Inside our parts washer, a sprung arm presses the drive wheel against the turntable. The arm needs a fixed support on the cabinet's rear wall, to slide on and to pivot from.

The datum is the drive shaft's axis at the level of the arm's underside, seen from the front. The wall's inner face is 95.5 mm behind it and is flat from 70 mm left of it onward to the right. The pivot lies 63.6 mm right and 63.6 mm behind. It is a shoulder screw: below the arm come 2.8 mm of undercut, then M8 thread down to 13 mm. The arm runs from the shaft to the pivot and 22 mm past it, 44 mm wide with corners rounded to 4 mm; one corner comes within 2.4 mm of the wall. Around the shaft a bearing housing hangs 22 mm below the arm, with a flange 90 mm across. It swings about 3 mm and must come out downward for service.

The pivot takes up to 500 N, horizontally. Expect constant spray of inhibited alkaline detergent at 60 to 80 °C. Yearly need: 150.

A flat plate welded to the wall along its rear edge is enough, because the load is horizontal and acts close to the plate's own plane. The pivot is only 32 mm from the wall.

The thickness comes from the screw. In 12 mm plate, 9.2 mm of M8 thread engages below the undercut; 8 mm plate would leave 5.2 mm.

The plate is 185 mm wide and 81 mm deep, with its front edge 14.5 mm behind the shaft. A round bite of 102 mm diameter, centred on the shaft, gives the 90 mm flange 6 mm all round. That covers the 3 mm swing and lets the housing drop straight out. Behind the bite 44.5 mm of plate remains, so the weld along the wall is unbroken. It runs along the underside only: on top, the arm's corner would ride up on the bead. The load acts at the arm's mid-height, 19.5 mm above the underside, and 500 N there puts about 35 MPa on a bead 185 mm long with a 3 mm throat, which is little.

The outline is laser-cut from S235. The pivot hole is drilled and tapped after welding, so that weld shrinkage cannot shift it. The plate stays bare: the detergent is inhibited, and the arm slides on the top face.

The model, in FreeCAD:

```python
"""Drive shelf.

The origin lies on the turntable's axis, level with the arm's underside; x runs right, y to the rear and z up.
The drive shaft, the brief's datum, stands at DRIVE_X, DRIVE_Y.
"""

import math
import FreeCAD as App
import Part
from FreeCAD import Vector

HALF = 470  # half the width, and the table's axis to the front and back
WALL = 3
INNER = HALF - WALL
TABLE_D = 762
WHEEL_D = 160
TYRE_SQUEEZE = 1.8  # under 800 N from the sprung arm, which passes 60 N m at a friction of 0.2
DRIVE_ANGLE = 126
DRIVE_R = (TABLE_D + WHEEL_D) / 2 - TYRE_SQUEEZE
DRIVE_X, DRIVE_Y = DRIVE_R * math.cos(math.radians(DRIVE_ANGLE)), DRIVE_R * math.sin(math.radians(DRIVE_ANGLE))
SHELF = (-335, -150, 386, 12)  # from x, to x, front edge, thickness
ARM_L = 90
ARM_ANGLE = 135  # puts the pivot midway between right and rear of the shaft
HOUSING_FLANGE = (90, 6)
SHELF_NOTCH = HOUSING_FLANGE[0] + 12


def block(x0, x1, y0, y1, z0, z1):
    return Part.makeBox(x1 - x0, y1 - y0, z1 - z0, Vector(x0, y0, z0))


def drill(d, depth, point):
    return Part.makeCylinder(d / 2, depth, point, Vector(0, 0, -1))


DRIVE_PLACE = App.Placement(Vector(DRIVE_X, DRIVE_Y, 0), App.Rotation(Vector(0, 0, 1), ARM_ANGLE))

pivot = DRIVE_PLACE.multVec(Vector(0, -ARM_L, 0))
shelf = block(*SHELF[:3], INNER, -SHELF[3], 0)
shelf = shelf.cut(drill(8, SHELF[3], pivot))
shelf = shelf.cut(drill(SHELF_NOTCH, SHELF[3], DRIVE_PLACE.Base))

result = shelf
Part.show(result)
```
